- Closes the screw well in the middle of a mower's drive wheel, and comes out again for service.
- Datum: wheel axis, on the flat outer face of the hub.
- Well: 26 mm across, 7.7 mm deep, straight-sided, in glass-filled nylon. The face around it is flat to a radius of 30 mm.
- In the well: a washer 15 mm across and a screw head 9.5 mm across, whose top is 3 mm below the face.
- The cap may stand up to 4 mm proud of the face.
- It turns at 63 rpm and brushes past grass, mud and edging stones.
- Two per mower, 20,000 a year.

I want a plug that needs no clip, glue or tight tolerance, so the cap is a soft TPE moulding held by its own squeeze. Its skirt is 26.9 mm across in the 26 mm well and tapers at the end to start easily.

The skirt is 5 mm long and hollow, about 22 mm across inside, so it passes round the screw head and stops short of the washer. The hollow also lets the skirt give way inward when it is pressed home.

A rim of 33 mm covers the well's edge and sets the depth. The cap stands 2 mm proud, and its edge slopes down to 0.8 mm, so that grass and stones slide over it. A blade under the rim lifts it out.

The part in FreeCAD (millimetres):

```python
"""Hub cap."""

import FreeCAD as App
import Part
from FreeCAD import Vector

WELL_D = 26
CAP_D = 33
CAP_T = 2


def turned(profile):
    """A profile of (radius, z) revolved about an upright axis."""
    points = [Vector(x, 0, z) for x, z in profile]
    face = Part.Face(Part.makePolygon(points + points[:1]))
    return face.revolve(Vector(0, 0, 0), Vector(0, 0, 1), 360)


r, skirt = WELL_D / 2 + 0.45, -5  # a soft plug, squeezed in the well
cap = turned([
    (0, 0.2),
    (r - 2.4, 0.2),
    (r - 2.2, skirt),
    (r - 0.8, skirt),
    (r, skirt + 2.2),
    (r, 0),
    (CAP_D / 2, 0),
    (CAP_D / 2, 0.8),
    (CAP_D / 2 - 2, CAP_T),
    (0, CAP_T),
])

result = cap
Part.show(result)
```
